A hydraulic cylinder hangs a sliding press unit from the top of a gantry's crossbeam. The crossbeam is two girders with a gap between them, and this part carries the cylinder across that gap.

Working from the cylinder's axis, which is in the middle of the gap: the girders' top plates are 30 mm thick, their edges are 175 mm to each side, and they can be welded to. The cylinder is lowered in from above. Its flange is 180 mm across and 20 mm thick, with four M12 bolts on a 140 mm circle. Below the flange its body is 90 mm across and must pass through.

The cylinder can pull down with 8.7 kN if the unit jams. Make 40 a year; oil and dust are about.

A plate that fills the gap flush with the girders is the shortest way across, and it ties the two girders together as well. It is 350 mm long and 30 mm thick, like the plates it is welded to, so the top stays level.

I make it 220 mm wide, which leaves 20 mm beyond the cylinder's flange on each side. At the hole 127 mm of width remains. Bending there is 8,700 x 350 / 4 / (127 x 30² / 6) = 40 MPa, so strength is no concern. The steel is S355, as for the girders.

The blank is flame-cut. A 93 mm hole passes the 90 mm body with 1.5 mm all round, so the bolts alone set the cylinder's place.

The four M12 holes are tapped through the plate, since nobody can hold nuts inside the gap. They lie at 45 degrees to the plate's edges, and are drilled in a jig.

The part in CadQuery (millimetres):

```python
"""Lift bridge."""

import cadquery as cq

CHORD_T = 30
WAY_Y = 175
BRIDGE_W = 220
LIFT_CIRCLE, LIFT_BOLTS, LIFT_BOLT, LIFT_HEAD = 140, 4, 12, 90

bridge = (
    cq.Workplane("XY")
    .box(BRIDGE_W, 2 * WAY_Y, CHORD_T, centered=(True, True, False))
    .faces(">Z")
    .workplane()
    .hole(LIFT_HEAD + 3)
    # Places on a bolt circle, half a step off its axes.
    .polarArray(LIFT_CIRCLE / 2, 180 / LIFT_BOLTS, 360, LIFT_BOLTS)
    .hole(LIFT_BOLT)
)

result = bridge
```
